Inside a robot's wrist joint, a braided bundle of thin cables lies in a flat coil round the bend axis. Its inner end must turn with the wrist, or the cables will twist and break. This little arm holds that end.

It sits on the end of a hexagonal post, 7 mm across flats, which stands on the bend axis and turns with the wrist. The post has an M4 thread in its end; take that as datum. The bundle is to be held by a cable tie 26 mm from the axis, on the side towards the post.

Room: 7 mm from the post's end to the cover, screw head included, and 40 mm radius all round. The wrist turns through 260°. The coil pulls with less than 10 N. The place is dry and closed, but the braid rubs on whatever it touches. Yearly need: 1,500.

A flat strip is enough: one hole on the axis and a place for the tie. It is laser cut from 2 mm DC01, with no bend, so strip and button head together take little more than 4 mm of the 7 mm of height.

The strip is 12 mm wide with round ends, and its tip reaches 35 mm from the axis, 5 mm inside the room allowed. Two slots of 4.5 × 2.5 mm lie at 22 and 30 mm. The tie goes down through one and up through the other, which holds the bundle at 26 mm and stops it sliding along the arm.

Even if the full 10 N bends the strip flatwise, the stress beside the screw head is 10 × 22 / (12 × 2² / 6) = 28 MPa.

Laser-cut edges would saw through the braid, so the piece is tumbled until they are round. It is then zinc plated against rust.

The model, in FreeCAD:

```python
"""Cable arm."""

import FreeCAD as App
import Part
from FreeCAD import Vector

CLEARANCE = {3: 3.4, 4: 4.5, 5: 5.5, 6: 6.6, 8: 9, 10: 11, 12: 13.5}
PLATE_T = 2
CABLE_ARM_R = 26


def slab(a, b, r, height):
    """A plate with round ends of radius r about a and b, raised along z."""
    along = (b - a).normalize() * r
    across = Vector(-along.y, along.x, 0)
    edges = [
        Part.LineSegment(a - across, b - across).toShape(),
        Part.Arc(b - across, b + along, b + across).toShape(),
        Part.LineSegment(b + across, a + across).toShape(),
        Part.Arc(a + across, a - along, a - across).toShape(),
    ]
    return Part.Face(Part.Wire(edges)).extrude(Vector(0, 0, height))


arm = slab(Vector(0, 0, 0), Vector(CABLE_ARM_R + 3, 0, 0), 6, PLATE_T)

for x in (CABLE_ARM_R - 4, CABLE_ARM_R + 4):
    y = (4.5 - 2.5) / 2
    arm = arm.cut(slab(Vector(x, -y, -1), Vector(x, y, -1), 2.5 / 2, PLATE_T + 2))  # for the cable tie

# Cable arm screw
arm = arm.cut(Part.makeCylinder(CLEARANCE[4] / 2, PLATE_T + 2, Vector(0, 0, -1)))

result = arm
Part.show(result)
```
